- Sits at each end of a magnet rotor and gives up metal when the rotor is balanced.
- Shaft: 10.96 mm, the ring bonded on.
- Thin sleeve around rotor and rings: bore 29.6 mm. It covers the ring's outside, so drilling is from the end face.
- Axial room: 3 mm beside the front end of the magnets, up to a 12 mm collar on the shaft. The collar's edge has a 0.3 mm chamfer.
- Behind the rear ring, 11.5 mm from its face, the sensor magnet's carrier is pressed on the shaft. With its magnet it is 30 mm wide.
- Touches the ends of strong magnets between 25 and 29.5 mm diameter.
- Speed 3530 rpm; rotor about 0.4 kg.
- 12,000 a year, two to a motor.

The ring must be heavy, easy to drill and non-magnetic. Steel against the magnets' ends would draw flux away from the air gap. Aluminium weighs a third as much, so it would need three times the holes. Brass C360 meets all three needs and turns quickly from bar.

It fills the room it has. The outside is 29.52 mm, to slip into the sleeve with glue. The bore is reamed to 11 mm for the bond on the shaft, and the thickness is 3 mm. A hole 3 mm wide and 2 mm deep removes 14 mm³, or 0.12 g. At radius 12 that corrects 1.4 g mm, and there is room for many such holes around the face. They must be drilled before the sensor magnet's carrier goes on, since it then hides the rear ring's face from the drill.

All edges have a 0.3 mm chamfer, so the ring starts easily on the shaft and in the thin sleeve. It is the same from both sides and cannot be fitted wrongly.

As drawn, the front ring has no flat seat on the shaft's collar. Its face starts at 11.6 mm diameter, and with the 0.3 mm chamfer the collar's flat ends at 11.4 mm, so the ring slides 0.1 mm too far, onto that chamfer. A smaller chamfer in the ring's bore is no cure: the collar's flat is then only 0.22 mm wide, and the radius that a turning tool leaves in the corner, about 0.2 mm, takes up nearly all of it. The shaft's designer is therefore asked, before the parts are made, to leave the 0.3 mm chamfer off the collar on that side and only deburr the edge. The flat then reaches almost 12 mm and carries the ring over a width of nearly 0.2 mm, and the ring's own chamfer clears the corner.

CAD program (CadQuery, mm):

```python
"""Balance ring."""

import cadquery as cq

GLUE_GAP = 0.04
CORE_BORE = 11
ROTOR_D, SLEEVE_T, BALANCE_T = 30, 0.2, 3
MAGNET_D = ROTOR_D - 2 * SLEEVE_T - 2 * GLUE_GAP

SHAFT_EDGE = 0.3

result = (
    cq.Workplane("XY")
    .circle(MAGNET_D / 2)
    .circle(CORE_BORE / 2)
    .extrude(BALANCE_T)
    .faces("<Z or >Z")
    .edges()
    .chamfer(SHAFT_EDGE)
)
```
